This disposable tip carries up to 1000 µL on a hand-held air-displacement pipette. 20 million are needed a year, at €6 per thousand.

Heights are from the end of the pipette's cone.
- Cone: 6.8 mm across at 0, widening 0.07 mm per mm upward. The tip seals on it; pressing on takes 40 N at most.
- Ejector sleeve: 8.5 mm bore, 11 mm outside; its end rests at 9.5 to 11 mm and travels 4 mm down. Ejection takes 25 N at most.
- Below the cone: at least 10 mm of air above a full charge.
- Rack: 8.7 mm holes, 10.2 mm pitch; it supports the tip during pressing on.
- Point: 2 N sideways; reaches a 3.5 mm tube floor.
- Under 80 mm long and 1 g.
- Visible liquid, with 100, 500 and 1000 µL marked within 2%.
- Nothing leaches; survives steam at 121 °C.
- Gripped with gloves.

Sealing by hand force decides the mouth. The socket copies the cone's taper from 7.4 mm below an 8 mm lead-in, and only a 0.025 mm high ring, 5 mm down, is stretched. The tapers meet with the cone 8.6 mm in, within the sleeve's reach.

Clear medical polypropylene stands steam and gives at the ring. It is injection moulded in one piece, since the price leaves nothing for a separate seal.

A 9.3 mm collar gives the sleeve a flat rim. Its 16 ribs provide grip and, at 9.6 mm across the shoulder, rest on the rack.

Below, a nearly straight barrel holds most of the charge and a steeper cone leads to a 0.7 mm orifice. The wall thins from about 0.85 mm under the collar to 0.25 mm at the point, for 0.84 g.

The marks are 0.05 mm steps with long run-ups, so an unsplit cavity can draw off over the point.

The model, in CadQuery:

```python
"""Tip, point up: Z = 0 is its rim and depths run along +Z toward the point.

The seated pipette cone, from whose end the brief counts heights, ends at a depth of 8.6 mm.
"""

from math import radians, tan
import cadquery as cq

LENGTH = 71
COLLAR_LENGTH = 8
COLLAR_D = 9.9  # over the ribs, at the rim
COLLAR_DRAFT = 0.15  # a side, over its length
SHOULDER_R = 0.1  # to bear flat on a rack
BARREL_D = 8.5
KNEE_DEPTH, KNEE_D, KNEE_BLEND = 45.5, 7.1, 10  # where the barrel meets the cone
POINT_D = 1.2
RIBS, RIB_HEIGHT, RIB_R, RIB_END_R = 16, 0.3, 0.8, 0.15
RIB_START = 180 / RIBS  # leaves a groove on +x for the gate
RING_WIDTH, RING_RISE = 0.06, 0.008  # the run-up's rise a mm leaves the barrel 0.6° of draft
NECK_DEPTH, NECK_HEIGHT = 8.4, 0.03  # narrow band under the shoulder
SEAM_DEPTH, SEAM_HEIGHT = 20.8, 0.08  # where the upper barrel ends
MARK_DEPTHS = (23.3, 39, 54.4)  # at 1000, 500 and 100 µL of the drafted bore
MARK_HEIGHT = 0.05
MOUTH_D = 7.4
SOCKET_TAPER = 0.07
SOCKET_DEPTH = 9.5
LEAD_IN_D, LEAD_IN_DEPTH = 8, 0.5
SEAL_DEPTH, SEAL_WIDTH = 5, 0.8  # sealing ring, which a stout cone too passes before it fills the mouth
SEAL_PRESS = 0.05  # on the diameter of the seated cone
BORE_DRAFT = 0.5  # degrees a side
BORE_KNEE_DEPTH = 47.2
ORIFICE_D, ORIFICE_LAND = 0.7, 0.3


def outside_r(depth):
    """Radius of the barrel or the cone."""
    end, d = (COLLAR_LENGTH, BARREL_D) if depth < KNEE_DEPTH else (LENGTH, POINT_D)
    return (KNEE_D + (d - KNEE_D) * (depth - KNEE_DEPTH) / (end - KNEE_DEPTH)) / 2


def socket_r(depth):
    """Radius of the socket, which just touches the seated cone."""
    return (MOUTH_D - SOCKET_TAPER * depth) / 2


def revolve_profile(points, knee):
    """Turn a profile about Z, with its knee blended."""
    section = (
        cq.Sketch()
        .polygon([*points, points[0]])
        .vertices(cq.selectors.NearestToPointSelector((*knee, 0)))
        .fillet(KNEE_BLEND)
        .reset()
    )
    return cq.Workplane("XZ").placeSketch(section).revolve(360, (0, 0, 0), (0, 1, 0))


def make_seal():
    """A low round bead on the socket's wall."""
    start, end = [(socket_r(z), z) for z in (SEAL_DEPTH - SEAL_WIDTH / 2, SEAL_DEPTH + SEAL_WIDTH / 2)]
    return (
        cq.Workplane("XZ")
        .moveTo(*start)
        .threePointArc((socket_r(SEAL_DEPTH) - SEAL_PRESS / 2, SEAL_DEPTH), end)
        .lineTo(MOUTH_D / 2, end[1])
        .lineTo(MOUTH_D / 2, start[1])
        .close()
        .revolve(360, (0, 0, 0), (0, 1, 0))
    )


def make_bore():
    """The passage from mouth to orifice."""
    knee_r = socket_r(SOCKET_DEPTH) - (BORE_KNEE_DEPTH - SOCKET_DEPTH) * tan(radians(BORE_DRAFT))
    knee = (knee_r, BORE_KNEE_DEPTH)
    points = [
        (0, 0),
        (LEAD_IN_D / 2, 0),
        (socket_r(LEAD_IN_DEPTH), LEAD_IN_DEPTH),
        (socket_r(SOCKET_DEPTH), SOCKET_DEPTH),
        knee,
        (ORIFICE_D / 2, LENGTH - ORIFICE_LAND),
        (ORIFICE_D / 2, LENGTH),
        (0, LENGTH),
    ]
    return revolve_profile(points, knee).cut(make_seal())


def ring_outline(rings):
    """Points of the rings' run-ups and drops, from the collar to the point."""
    points = []
    fall, foot = 0, 0
    for depth, height in rings:
        start = depth - height / RING_RISE
        if start < foot:
            # The run-up begins under the ring before and emerges from its drop
            z = (fall * foot + RING_RISE * start) / (fall + RING_RISE)
            points[-1] = (outside_r(z) + RING_RISE * (z - start), z)
        else:
            points.append((outside_r(start), start))
        fall, foot = height / RING_WIDTH, depth + RING_WIDTH
        points += [(outside_r(depth) + height, depth), (outside_r(foot), foot)]
    return points


collar_r = COLLAR_D / 2 - RIB_HEIGHT
rib_circle = COLLAR_D / 2 - RIB_R
rings = [(NECK_DEPTH, NECK_HEIGHT), (SEAM_DEPTH, SEAM_HEIGHT), *[(z, MARK_HEIGHT) for z in MARK_DEPTHS]]
rib = (
    cq.Workplane(obj=cq.Solid.makeCone(RIB_R, RIB_R - COLLAR_DRAFT, COLLAR_LENGTH))
    .faces(">Z")
    .edges()
    .fillet(RIB_END_R)
)

# Collar with its shoulder and grip ribs
collar = (
    cq.Workplane(obj=cq.Solid.makeCone(collar_r, collar_r - COLLAR_DRAFT, COLLAR_LENGTH))
    .faces(">Z")
    .edges()
    .fillet(SHOULDER_R)
)
ribs = (
    cq.Workplane("XY")
    .polarArray(rib_circle, RIB_START, 360, RIBS)
    .eachpoint(lambda loc: rib.val().moved(loc))
)

# Barrel and cone with the neck, the seam and the graduations
knee = (KNEE_D / 2, KNEE_DEPTH)
outline = sorted([*ring_outline(rings), knee], key=lambda p: p[1])
barrel = revolve_profile(
    [(0, outline[0][1]), *outline, (POINT_D / 2, LENGTH), (0, LENGTH)], knee
)

result = collar.union(ribs).union(barrel).cut(make_bore())
```
